This piece closes the gear case and front wheel well of a toy mouse, keeps hair out and passes a cat's 100 N pounce to the wheels; 100,000 are needed a year. In mm, with z from the floor and x toward the tail, the chassis ends at z 7.95 round the case (x −2.7 to 25.2, y ±12) and at 8.8 round the well (x −25 to −11.4, y −8.2 to 7.8), with bosses at (−7, 0) and (27.2, 0) and 1.5 pegs at (22.9, 7) and (−23.2, −6.4). Seated in it at z 7.5 lie a 6 mm motor (x 1.8), which must not turn, 0.8 pins (x 7.2, 12.6) and a 2 mm axle (x 18); a 1.8 king pin with its shoulder at z 6 and its tip at z 8.75 swivels at (−17, −5) and pushes up in a pounce, a 2 mm axle end rolls at z 4, y 3.5 to 5.6, and on top go a circuit board (underside z 14.9, holes at (−13.7, 0), (7.5, ±8)) and a 12.5 × 19 cell at x 17.65. The pounce comes down from the dome through two 2.6 props, which end at z 10 at (−18.2, −5.8) and (−20.8, 4.4), and two ribs, which end at z 15.8 (x 15 to 21, y ±10.5 to ±11.7).

The chassis already locates the pins, so the cover only has to close over them. Its pedestals stop at z 7.95, 0.05 mm above the pins, and can't shift a gear.

It is one ABS moulding with 1.2 mm walls, which opens straight up and down. A box covers the gears and a flat lid covers the well; two upright ribs stiffen the neck between them. Under the lid, a boss with a 1.95 mm bore guides the king pin and ends 0.3 mm above its shoulder; the lid itself stops the pin's tip. A bar at z 5.05 gives the loose axle end a roof to roll under.

A raised pad inside the roof leaves 1.36 mm above the motor, so a 2 mm foam pad is squeezed by a third and holds the motor still. On top, low walls pocket the cell and three pegged posts carry the board. Two 1.7 mm tapping screws hold the cover down.

The part in CadQuery (millimetres):

```python
"""Gear cover."""

import math
import cadquery as cq

RIB_DRAFT = 0.6
WALL = 1.2
CORNER, OUTER, RIB_FOOT = WALL / 2, 1.5 * WALL, WALL / 4  # radii inside and outside the corners of walls, and at the roots of ribs and bosses
SMALL_SCREW = (1.7, 5, 3.2)
MODULE = 0.3
PINION_TEETH = 9
WHEEL_TEETH = 27
CENTRES = MODULE * (PINION_TEETH + WHEEL_TEETH) / 2
TYRE_D = 15.0
AXLE_X = 18.0
AXLE_Z = TYRE_D / 2
AXLE_D = 2.0
MOTOR_X = AXLE_X - 3 * CENTRES
MOTOR_Y = 5.6
MOTOR_D = 6.0
MOTOR_L = 14.0
PAD, PAD_T, PAD_Y, PAD_SQUEEZE = (5, 5, 0.5), 2.0, -1.1, 0.32  # length, width, corner radius
PAD_Z = AXLE_Z + MOTOR_D / 2 + PAD_T * (1 - PAD_SQUEEZE)
GEAR_L = 5.9
PIN_D = 0.8
PIN_L = 10.0
PIN_OUT = 1.5
THRUST = (2.6, 0.3)
GEARS = [(AXLE_X - 2 * CENTRES, 9.4), (AXLE_X - CENTRES, 5.4)]  # x of the pin, y of the wheel's outer face
RUN = 0.15
AXLE_RUN = 0.08
SEAT_PLAY = 0.02
END_PLAY = 0.15
CASE, CASE_TOP, CRADLES = (-2.7, 25.2, -12, 12), 13.3, (-5.4, 2.4)
SPLIT_Z = AXLE_Z + PIN_D / 2 + 0.05  # the case parts above the pins, so the chassis alone sets all centres
CASE_SCREWS, CASE_PEGS, PEG_D, LID_Z = [(-7, 0), (27.2, 0)], [(22.9, 7), (-23.2, -6.4)], 1.5, 8.8
ROLLER_D = 8.0
KING_X = AXLE_X - 35
KING_Y = -5.0
FRONT_Z = ROLLER_D / 2
SLOT_ROOF = FRONT_Z + AXLE_D / 2 + 0.05
BUSH_Z = (2.55, 6)
KING_PIN_D = 1.8
WELL, NECK_HALF, NECK_RIB = (-25, -11.4, -8.2, 7.8), 4.0, 1.8
RX_Z = 14.9
RX_T = 0.8
RX_POSTS = [(-13.7, 0), (7.5, 8), (7.5, -8)]
LIPO = (12.5, 19, 6.2)
LIPO_X = 17.65
POCKET_L, POCKET_TOP = LIPO[1] + 1.6, CASE_TOP + 2.5


def grown(height, draft):
    return abs(height) * math.tan(math.radians(draft))


def root_plane(x, y, root, tip):
    """A workplane at the height of the root that faces the tip."""
    return cq.Workplane(cq.Plane((x, y, root), (1, 0, 0), (0, 0, 1 if tip > root else -1)))


def rib(x0, x1, y0, y1, root, tip, draft=RIB_DRAFT):
    """A block that has these sizes at its tip, and is wider at its root by the draft."""
    g = grown(tip - root, draft)
    return (
        root_plane((x0 + x1) / 2, (y0 + y1) / 2, root, tip)
        .rect(x1 - x0 + 2 * g, abs(y1 - y0) + 2 * g)
        .extrude(abs(tip - root), taper=draft)
    )


def boss(x, y, d, root, tip, draft=RIB_DRAFT):
    """A round boss, or when cut a cored hole, of diameter d at its tip."""
    return (
        root_plane(x, y, root, tip)
        .circle(d / 2 + grown(tip - root, draft))
        .extrude(abs(tip - root), taper=draft)
    )


def rod(start, way, d, length):
    return cq.Workplane(obj=cq.Solid.makeCylinder(d / 2, length, cq.Vector(*start), cq.Vector(*way)))


def lead_in(x, y, d, mouth, way, size=0.3):
    """The chamfer at the mouth of a hole that runs along z, way being 1 or -1."""
    return boss(x, y, d - 0.1, mouth, mouth + way * (size + 0.05), 45)


def corners(body):
    """The sharp inside corners of a body as built so far."""
    shape = body.val()
    found = []
    for edge in shape.Edges():
        middle = edge.positionAt(0.5)
        ways = [face.normalAt(middle) for face in edge.ancestors(shape, "Face").Faces()]
        if ways[0].dot(ways[-1]) < 0.9 and shape.isInside(middle + (ways[0] - ways[-1]) * 0.02):
            found.append(edge)
    return found


def case_insides(root):
    """Gear pedestals, motor cradles and motor stops, from a floor or roof to where the case parts."""
    ribs = []
    for x, y in GEARS:
        ribs.append(rib(x - 1.3, x + 1.3, y + THRUST[1] + END_PLAY, min(y + PIN_OUT + 0.7, CASE[3] - 0.5), root, SPLIT_Z))
        ribs.append(rib(x - 1.3, x + 1.3, y + PIN_OUT - PIN_L - 0.8, y - GEAR_L - END_PLAY, root, SPLIT_Z))
    for y in CRADLES + (MOTOR_Y + END_PLAY + WALL / 2, MOTOR_Y - MOTOR_L - END_PLAY - WALL / 2):
        end = MOTOR_X + (MOTOR_D / 2 + WALL if y in CRADLES else MOTOR_D / 2 - 0.4)
        ribs.append(rib(CASE[0] + 0.5, end, y - WALL / 2, y + WALL / 2, root, SPLIT_Z))
    return ribs


def shared_seats():
    """Axle, motor, its shaft and its leads, which stand above the chassis into the cover."""
    return [(AXLE_X, CASE[2] - 0.3, CASE[3] - CASE[2] + 0.6, AXLE_D + AXLE_RUN), (MOTOR_X, MOTOR_Y - MOTOR_L, MOTOR_L, MOTOR_D + SEAT_PLAY),
            (MOTOR_X, MOTOR_Y - 0.2, 1.8, 2), (MOTOR_X, CASE[2] - 0.3, MOTOR_Y - MOTOR_L - CASE[2] + 0.5, 2.6)]


x0, x1, y0, y1 = CASE
roof, lid_top, g = CASE_TOP - WALL, LID_Z + WALL, grown(CASE_TOP - SPLIT_Z, RIB_DRAFT)

piece = rib(x0 + g, x1 - g, y0 + g, y1 - g, SPLIT_Z, CASE_TOP)
piece = piece.union(rib(*WELL, LID_Z, lid_top, 0))  # lid of the front wheel well, on a neck with two ribs
piece = piece.edges("not #Z").fillet(OUTER)
piece = (
    piece
    .union(rib(KING_X - 2, x0 + 0.5, -NECK_HALF, NECK_HALF, LID_Z, CASE_TOP))
    .cut(rib(KING_X - 3, x0 + g - grown(CASE_TOP - lid_top, RIB_DRAFT), NECK_RIB - NECK_HALF, NECK_HALF - NECK_RIB, CASE_TOP, lid_top))
    .union(boss(*CASE_SCREWS[1], SMALL_SCREW[2] + 2.4, LID_Z, CASE_TOP))
    .union(boss(KING_X, KING_Y, KING_PIN_D + 2.1, LID_Z, BUSH_Z[1] + 0.3))
    .union(rib(KING_X - 5.8, KING_X + 2, 3.5, 4.7, LID_Z, SLOT_ROOF))  # the axle's free end rolls under it
)
for x, y in RX_POSTS:
    piece = piece.union(boss(x, y, 2.6, CASE_TOP if x > x0 else lid_top, RX_Z))
piece = piece.newObject(corners(piece)).fillet(RIB_FOOT)

piece = piece.cut(rib(x0 + WALL, x1 - WALL, y0 + WALL, y1 - WALL, SPLIT_Z, roof))
piece = piece.newObject(corners(piece)).fillet(CORNER)
for inside in case_insides(roof):
    piece = piece.union(inside)
piece = piece.newObject(corners(piece)).fillet(RIB_FOOT)

for side in (-1, 1):  # the cell's pocket
    x, y = LIPO_X + side * (LIPO[0] / 2 + 0.2), side * POCKET_L / 2
    piece = piece.union(rib(min(x, x + side), max(x, x + side), -4, 4, CASE_TOP, POCKET_TOP, 0))
    piece = piece.union(rib(LIPO_X - 4, LIPO_X + 4, y, y + side * WALL, CASE_TOP, POCKET_TOP, 0))
feet = [edge for edge in corners(piece) if x0 <= edge.positionAt(0.5).x <= x1 - RIB_FOOT]
piece = piece.newObject(feet).fillet(RIB_FOOT)

for x, y, length, d in shared_seats():
    piece = piece.cut(rod((x, y, AXLE_Z), (0, 1, 0), d, length))
piece = (
    piece
    .cut(rod((KING_X, KING_Y, FRONT_Z), (0, 0, 1), KING_PIN_D + RUN, LID_Z - FRONT_Z))
    .cut(lead_in(KING_X, KING_Y, KING_PIN_D + RUN, BUSH_Z[1] + 0.3, 1))
    .union(rib(MOTOR_X - PAD[0] / 2, MOTOR_X + PAD[0] / 2, PAD_Y - PAD[1] / 2, PAD_Y + PAD[1] / 2, roof, PAD_Z, 0))
    .cut(boss(*CASE_SCREWS[1], SMALL_SCREW[2] + 0.4, CASE_TOP, lid_top))
)
for x, y in CASE_SCREWS:
    piece = piece.cut(rod((x, y, LID_Z), (0, 0, 1), SMALL_SCREW[0] + 0.3, WALL))
piece = piece.union(boss(*CASE_PEGS[0], 3.8, roof, SPLIT_Z))
for (x, y), z in zip(CASE_PEGS, (SPLIT_Z, LID_Z)):
    piece = piece.cut(rod((x, y, z), (0, 0, 1), PEG_D + RUN, 2.8))
    piece = piece.cut(lead_in(x, y, PEG_D + RUN, z, 1))
for x, y in RX_POSTS:
    piece = piece.union(boss(x, y, PEG_D, RX_Z, RX_Z + RX_T + 1.2, 0))

result = piece
```
